Your part hangs the robot's welding head below its adapter plate. Zero is the plate's underside, on the tool's axis; y runs from the front of the tool to its back.

From above come two M6 screws at y = -22 and 22, reaching 11 mm in. The head's insulating block must sit 42 mm below the plate; two M6 screws at y = -9 and 9 come up through it, 12 mm in. A camera bar, 16 mm high and 10 mm thick, crosses behind at 26 mm below the plate, its front face at y = 28. It's held by two M4 screws 10 mm apart, 10 mm in, and mustn't tip.

The plate's other screws leave 24 mm of width for you. The head pushes along y with 120 N, 134 mm below the plate. One per robot, 400 a year.

Forces are small here: 120 N × 134 mm is 16 N m, about 1 MPa in the section I end up with. The screws and the space between them set the size.

The post is a block of 6061-T6 flat bar, 20 mm wide, 66 mm deep and 42 mm high. The width keeps 2 mm from the plate's screw heads on each side. The depth gives the upper screws 11 mm beyond their centres, and spreads the push over a long foot.

A slot across the back, 16.2 mm high and 5 mm deep, takes the camera bar with 0.2 mm of play. The M4 screws' grip keeps the bar from tipping; should it slip, the slot's edges stop it after 0.2 mm in 20, about 0.6 degrees. The M4 holes end about 3 mm short of the lower M6 ones. The block is sawn from 70 x 20 bar, milled to 66 mm, faced and tapped at both ends, and slotted and tapped at the back.

The model, in CadQuery:

```python
"""Tool post. z = 0 is the adapter plate's top, 12 mm above the brief's zero."""

import cadquery as cq

FRONT = (1, 0, 0)
FAR = (0, 1, 0)
UP = (0, 0, 1)
DOWN = (0, 0, -1)
THREAD_PITCH = {4: 0.7, 6: 1}


def facing(way, x=0, y=0, z=0):
    """The plane through a point that looks along an axis."""
    return cq.Plane(origin=(x, y, z), xDir=FAR if way[0] else FRONT, normal=way)


def pair(pitch, y=0):
    return [(-pitch / 2, y), (pitch / 2, y)]


def threads(seat, spots, size, length, grip):
    """Blind tapped holes for screws: the plane under the heads, the pattern, the screws, and the length that they clamp."""
    pitch = THREAD_PITCH[size]
    blind = length - grip + 2 * pitch
    on = cq.Workplane(seat).workplane(offset=-grip)
    drilled = on.pushPoints(spots).circle((size - pitch) / 2).extrude(-blind - 2 * pitch)
    tapped = on.pushPoints(spots).circle(size / 2).extrude(-blind)
    return drilled.union(tapped)


class ADAPTER:
    """The plate above; the post uses only its thickness."""
    thick = 12


class POST:
    wide = 20
    deep = 66
    low = -54
    slot = (16.2, 5)


class BAR:
    z = -38
    thick = 10


BAR_Y = POST.deep / 2 - POST.slot[1]

POST_BOLTS = threads(facing(UP, z=-7), [(0, -22), (0, 22)], 6, 16, 5)
BLOCK_BOLTS = threads(facing(DOWN, z=POST.low - 28), [(0, -9), (0, 9)], 6, 40, 28)
BAR_BOLTS = threads(facing(FAR, 0, BAR_Y + BAR.thick, BAR.z), pair(10), 4, 20, BAR.thick)

slot = (
    cq.Workplane(facing(FAR, 0, BAR_Y, BAR.z))
    .rect(POST.wide, POST.slot[0])
    .extrude(POST.slot[1])
)

post = (
    cq.Workplane(facing(UP, z=POST.low))
    .rect(POST.wide, POST.deep)
    .extrude(-POST.low - ADAPTER.thick)
    .cut(slot)
    .cut(POST_BOLTS)
    .cut(BLOCK_BOLTS)
    .cut(BAR_BOLTS)
)

result = post
```
